We need a holder for the rear panel parts of a wafer lift, standing on a shelf just inside the cover's back. Measured up from the shelf, on the panel's centreline: a 25-pin D connector stands upright at 38 mm with jack posts 47 mm apart, and two 6 mm lamps sit at 77 mm, 16 apart. A cover switch goes on the right-hand side, with M2 screws 13.1 mm in from the panel at heights of 35.25 and 44.75, and needs 2 mm of adjustment towards the cover. The shelf is anodised and has M4 threads 11 mm in and 11 either side; a motor mount is 23 mm left of the centreline. Plugs are pushed and pulled with up to 100 N, the shell must be earthed, and we build 200 a year.

A plain bent angle would flex each time someone plugs in, as 100 N at 38 mm makes 3.8 N m at the fold. I fold two cheeks forward as well. They stand on the shelf beside the foot and brace the upright against a push.

It is one blank of 1.5 mm HC420LA steel, laser-cut, folded and then zinc-plated: 41 mm wide, 86 high, cheeks 22 deep and foot 28. HC420LA bends to a 1.5 mm inside radius without cracking. With its zinc neither painted nor sealed, it earths the connector's shell through its screws into the shelf, whose two threads must be kept free of anodising. When a plug is pulled, the foot tips where its flat begins, 3 mm from the heel, so the two M4 screws, 8 mm further in, share 3.8/0.008 = 475 N.

A 100 N pull sets the material. The cheeks only stand on the shelf, so they lift, and the fold, 35 mm wide, takes the 3.8 N m alone: 6 × 3800/(35 × 1.5²) = 290 MPa. Aluminium 5052-H32 yields at about 190 and would bend for good; HC420LA yields at 420, 1.4 times the stress.

The right cheek carries the switch on slots with 2 mm of travel. Its screw heads are inside, so the left cheek has two 6 mm holes for the key. The upright has the D-shaped opening, 3.1 mm holes for the jack posts and 6.2 mm holes for the lamps.

The part in FreeCAD (millimetres):

```python
"""Connector bracket. An angle whose cheeks stand on the shelf and take the plug's push; the origin is its outer heel."""

import math

import FreeCAD as App
import Part
from FreeCAD import Vector

CLEAR = {2: 2.4, 2.5: 2.7, 3: 3.4, 4: 4.5, 5: 5.5, 6: 6.6}
DEPTH = 152.4
BRACKET_Z = 275
BRACKET_T = 12.7
BRACKET_TOP = BRACKET_Z + BRACKET_T
SOCKET_X, SOCKET_H, SOCKET_POSTS, SOCKET_HOLE, SOCKET_CUTOUT = 6, 38, 47, 3.1, (41.7, 10.2)  # 25-pin D connector
ANGLE_W, ANGLE_H, ANGLE_CHEEK, ANGLE_FOOT, ANGLE_GAP = 41, 86, 22, 28, 0.4
ANGLE_SCREW_Y, ANGLE_SCREW_SPAN = -11, 22
LAMP_H = 77
LAMP_SPAN = 16
LAMP_HOLE = 6.2
SWITCH_H = 40
SWITCH_HOLES = 9.5
SWITCH_REACH = 13.5
SWITCH_TRAVEL = 2
KEY_HOLE = 6
SHEET_T = 1.5  # HC420LA steel, zinc-plated after folding: the foot's fold alone takes the plug's pull
SHEET_R = 1.5
CORNER_GAP = 0.5
ANGLE_TRAY = tuple(size - SHEET_T for size in (ANGLE_W / 2, ANGLE_H, ANGLE_CHEEK, ANGLE_FOOT))
UP = Vector(0, 0, 1)
RIGHT = Vector(1, 0, 0)
LEFT = Vector(-1, 0, 0)
BACK = Vector(0, 1, 0)
FRONT = Vector(0, -1, 0)


def shifted(spots, way, by=1):
    return [spot + way * by for spot in spots]


def local(spots, origin):
    """Points of the product, as seen from a piece's origin."""
    return shifted(spots, origin, -1)


def drill(spots, way, d, depth):
    return [Part.makeCylinder(d / 2, depth, spot, way) for spot in spots]


ANGLE_AT = Vector(SOCKET_X, DEPTH - ANGLE_GAP, BRACKET_TOP)
SOCKET_AT = ANGLE_AT + Vector(0, -SHEET_T, SOCKET_H)
SWITCH_AT = Vector(SOCKET_X + ANGLE_W / 2, DEPTH - SWITCH_REACH, BRACKET_TOP + SWITCH_H)
ANGLE_SCREWS = [ANGLE_AT + Vector(a * ANGLE_SCREW_SPAN / 2, ANGLE_SCREW_Y, 0) for a in (-1, 1)]
JACK_POSTS = [SOCKET_AT + Vector(0, 0, a * SOCKET_POSTS / 2) for a in (-1, 1)]
LAMPS = [ANGLE_AT + Vector(a * LAMP_SPAN / 2, 0, LAMP_H) for a in (1, -1)]
SWITCH_SCREWS = [SWITCH_AT + Vector(0, 0, a * SWITCH_HOLES / 2) for a in (-1, 1)]


def upright_edges(shape, y):
    return [e for e in shape.Edges if abs(e.CenterOfMass.y - y) < 1e-4 and e.BoundBox.ZLength > SHEET_T]


def tray(half, high, side, top):
    """Sheet with two sides and a top folded forward from the back; the origin is the back's lower inside edge."""
    bend = SHEET_R + SHEET_T
    fold_z = high - SHEET_R

    channel = Part.makeBox(2 * (half + SHEET_T), side + SHEET_T, fold_z, Vector(-half - SHEET_T, -side, 0))
    channel = channel.cut(Part.makeBox(2 * half, side, fold_z, Vector(-half, -side, 0)))
    channel = channel.makeFillet(SHEET_R, upright_edges(channel, 0))
    channel = channel.makeFillet(bend, upright_edges(channel, SHEET_T))

    # the sides close the corners
    corners = [
        Part.makeBox(SHEET_T, side - bend, bend, Vector(x, -side, fold_z))
        for x in (-half - SHEET_T, half)
    ]

    # the top's fold
    x = -(half - SHEET_R)
    centre = Vector(x, -SHEET_R, fold_z)
    slant = Vector(0, math.sqrt(0.5), math.sqrt(0.5))
    outer = [centre + BACK * bend, centre + slant * bend, centre + UP * bend]
    inner = [centre + UP * SHEET_R, centre + slant * SHEET_R, centre + BACK * SHEET_R]
    profile = Part.Wire([
        Part.Arc(*outer).toShape(),
        Part.makeLine(outer[2], Vector(x, -bend, high + SHEET_T)),
        Part.makeLine(Vector(x, -bend, high + SHEET_T), Vector(x, -bend, high)),
        Part.makeLine(Vector(x, -bend, high), inner[0]),
        Part.Arc(*inner).toShape(),
        Part.makeLine(inner[2], outer[0]),
    ])
    fold = Part.Face(profile).extrude(RIGHT * (2 * (half - SHEET_R)))

    lid = Part.makeBox(2 * (half - CORNER_GAP), top - bend, SHEET_T, Vector(-half + CORNER_GAP, -top, high))
    return channel.multiFuse(corners + [fold, lid]).removeSplitter()


def d_outline(origin, long, wide, depth):
    """A block with the outline of a D connector, its long way up."""
    short = long - 2 * wide / math.tan(math.radians(80))
    points = [
        origin + Vector(wide / 2, 0, -long / 2),
        origin + Vector(wide / 2, 0, long / 2),
        origin + Vector(-wide / 2, 0, short / 2),
        origin + Vector(-wide / 2, 0, -short / 2),
    ]
    block = Part.Face(Part.makePolygon(points + points[:1])).extrude(FRONT * depth)
    return block.makeFillet(2.5, [e for e in block.Edges if e.BoundBox.YLength > depth / 2])


def slot(spot, travel, d, depth):
    """A slot along y, cut to the left from its centre."""
    r = d / 2
    back, front = spot + BACK * (travel / 2), spot + FRONT * (travel / 2)
    outline = Part.Wire([
        Part.makeLine(front - UP * r, back - UP * r),
        Part.Arc(back - UP * r, back + BACK * r, back + UP * r).toShape(),
        Part.makeLine(back + UP * r, front + UP * r),
        Part.Arc(front + UP * r, front + FRONT * r, front - UP * r).toShape(),
    ])
    return Part.Face(outline).extrude(LEFT * depth)


folded = tray(*ANGLE_TRAY)
angle = folded.rotated(Vector(0, 0, 0), BACK, 180).translated(Vector(0, -SHEET_T, ANGLE_H))

cuts = [d_outline(Vector(0, 0, SOCKET_H), *SOCKET_CUTOUT, SHEET_T)]
cuts += drill(local(JACK_POSTS, ANGLE_AT), BACK, SOCKET_HOLE, SHEET_T)
cuts += drill(local(LAMPS, ANGLE_AT), FRONT, LAMP_HOLE, SHEET_T)
# slots set the switch to the cover
cuts += [slot(spot, SWITCH_TRAVEL, CLEAR[2], SHEET_T) for spot in local(SWITCH_SCREWS, ANGLE_AT)]
cuts += drill(local(shifted(SWITCH_SCREWS, LEFT, ANGLE_W), ANGLE_AT), RIGHT, KEY_HOLE, SHEET_T)  # the key reaches the switch's screws
cuts += drill(local(ANGLE_SCREWS, ANGLE_AT), UP, CLEAR[4], SHEET_T)

result = angle.cut(cuts).removeSplitter()
Part.show(result)
```
